- Drive wheel of a maze robot, straight on a stepper motor's shaft; two per robot, 800 a year.
- Datum: the motor's end face, measured outward along the shaft.
- Shaft: 5 mm (4.98 actual), ends at 11, with a flat 0.5 deep over its last 7.
- Screw heads beside the shaft stand out to 3.6. The wheel must not touch them.
- The tread's centre must sit at 8.05 on every robot without measuring, since the program counts turns by it.
- Carries a bonded rubber tyre with a 48.04 bore, 7.3 wide. A 2 mm hole through the tyre, at 8.8, lets the hexagon key in.
- Passes 0.147 N m and carries up to 54 N at the tread.
- Must come off with a hexagon key while the tyre stays on.
- Dry indoor use; low weight helps acceleration.

Position comes first. I end the 5 mm bore in a 0.8 shoulder that stops on the shaft's end. With a width of 7.5 and a bore 6.7 deep, the tread's centre lands at 8.05 and the flat inner face clears the screw heads by 0.7. A 3 mm hole through the shoulder vents the bore.

In 6061-T6, rim, inner face and bore are turned in one chucking, so they run true to each other. The outer side is then milled to a 2 mm web between a 2 mm rim and a 14 mm hub. Six 10 mm holes lighten the web and leave 2.5 of metal towards hub and rim.

An M3 set screw on the shaft's flat passes the torque. The hub gives it 4.5 of wall, and it sits 4.5 from the inner face, above the web. The rim has a 3.8 hole in line with it, wide enough for the tap's shank and for the screw itself.

CAD program (FreeCAD, mm):

```python
"""Wheel. z = 0 is its inner face, 4.3 outward from the motor's end face; +z points outward."""

import math

import FreeCAD as App
import Part
from FreeCAD import Vector

EDGE_BREAK = 0.3
RIM_D = 48
TREAD = 7.5
WEB_HOLES, WEB_HOLE_D, WEB_HOLE_PCD = 6, 10, 29
WEB_T, RECESS_D, HUB_D = 2, 44, 14  # recess in the outer face
HUB_END, HUB_VENT_D = 0.8, 3  # the bore ends in a shoulder, which stops on the shaft's end and so sets the track
SET_SCREW_Z = 4.5
KEY_HOLE_D = 3.8
SHAFT_D = 5
M3 = 3
BORE_L = TREAD - HUB_END

wheel = Part.makeCylinder(RIM_D / 2, TREAD)
recess = Part.makeCylinder(RECESS_D / 2, TREAD, Vector(0, 0, WEB_T))
recess = recess.cut(Part.makeCylinder(HUB_D / 2, 2 * TREAD))
wheel = wheel.cut(recess)
wheel = wheel.cut(Part.makeCylinder(SHAFT_D / 2, BORE_L))
wheel = wheel.cut(Part.makeCylinder(HUB_VENT_D / 2, 2 * TREAD))

rims = [e for e in wheel.Edges
        if abs(e.CenterOfMass.z) < 1e-4 or abs(e.CenterOfMass.z - TREAD) < 1e-4]
wheel = wheel.makeChamfer(EDGE_BREAK, rims)

for i in range(WEB_HOLES):
    a = 2 * math.pi * i / WEB_HOLES
    pos = Vector(WEB_HOLE_PCD / 2 * math.cos(a), WEB_HOLE_PCD / 2 * math.sin(a), -1)
    wheel = wheel.cut(Part.makeCylinder(WEB_HOLE_D / 2, TREAD + 2, pos))

wheel = wheel.cut(Part.makeCylinder(M3 / 2, HUB_D, Vector(0, 0, SET_SCREW_Z), Vector(0, 1, 0)))  # M3 for the set screw
wheel = wheel.cut(Part.makeCylinder(KEY_HOLE_D / 2, RIM_D / 2, Vector(0, HUB_D, SET_SCREW_Z), Vector(0, 1, 0)))

result = wheel
Part.show(result)
```
